Design the hook that holds one corner of an autoclave door against steam; 800 are needed a year. Taking its 13.95 mm pivot pin as datum, the locked hook bears on the chamber side of a fixed roller, 20 mm in diameter, whose centre lies 38 mm to the right, while a 12 mm link pin 1.4 mm to the right and 23.9 mm toward the chamber pushes it shut, with a 4 mm link on each face and all of it inside a 25 mm gap. The roller loads it with 8.6 kN and the links with 14.2 kN at 2.8 bar, 1.5 times that in the proof test; at dead centre the linkage draws it 0.13 mm further at the roller, and to unlock it turns 44 degrees toward the chamber and must then pass the roller as the door swings away, in warm, damp air.

The roller touches the hook along a line, and that sets the hardness. At proof load the contact pressure is 0.418 × √(12,900 × 200,000 / (16 × 10)) = 1,680 MPa, which would dent soft stainless. So the hook is 420, hardened to 48 HRC and passivated.

It is milled, because the finger's face must be square to bear over its full width. Both bores are ground after hardening, to 14 and 12.05 mm, since heat treatment moves them.

A thickness of 16 mm with two 4 mm links fills 24 of the 25 mm gap. The finger's face lies 10.2 mm behind the pivot's line, 0.2 more than the roller's radius, which leaves room for the extra 0.13 mm at dead centre. The finger reaches about 50 mm from the pivot. Turned back by 44 degrees, its tip passes the roller with about 3 mm to spare. A 9 mm radius at the finger's root spreads the bending there.

CAD program (CadQuery, mm):

```python
"""Hook."""

from math import cos, radians, sin
import cadquery as cq

HOOK = cq.Vector(526, -48)
SHAFT = cq.Vector(450, -44)
PIN_HOLE = 14
ROLLER_D = 20
HOOK_T, LINK_TURN = 16, 13
CRANK_R = 19
CRANK_TURN = 19
LINK_L = 61
LINK_HOLE = 12.05


def polar(r, angle):
    return cq.Vector(r * cos(radians(angle)), r * sin(radians(angle)))


CRANK_PIN = SHAFT + polar(CRANK_R, CRANK_TURN)
TAIL = CRANK_PIN + polar(LINK_L, LINK_TURN) - HOOK

finger = ROLLER_D / 2 + 0.2  # as drawn, 0.2 clear of the roller when locked and 0.07 at dead centre; the door's gasket pushes the finger onto it

# corners (x, y, radius)
corners = [
    (-15, -15, 14), (15, -15, 14), (18, finger, 9), (42, finger, 10),
    (48, 13, 2), (44, 24, 6), (24, 35, 15), (-12, 35, 12),
]

hook = (
    cq.Workplane("XY")
    .polyline([(x, y) for x, y, r in corners])
    .close()
    .extrude(HOOK_T / 2, both=True)
)
for x, y, r in corners:
    hook = hook.edges(cq.selectors.NearestToPointSelector((x, y, 0))).fillet(r)

result = (
    hook.faces(">Z")
    .workplane(origin=(0, 0, 0))
    .hole(PIN_HOLE)
    .faces(">Z")
    .workplane(origin=(0, 0, 0))
    .pushPoints([(TAIL.x, TAIL.y)])
    .hole(LINK_HOLE)
)
```
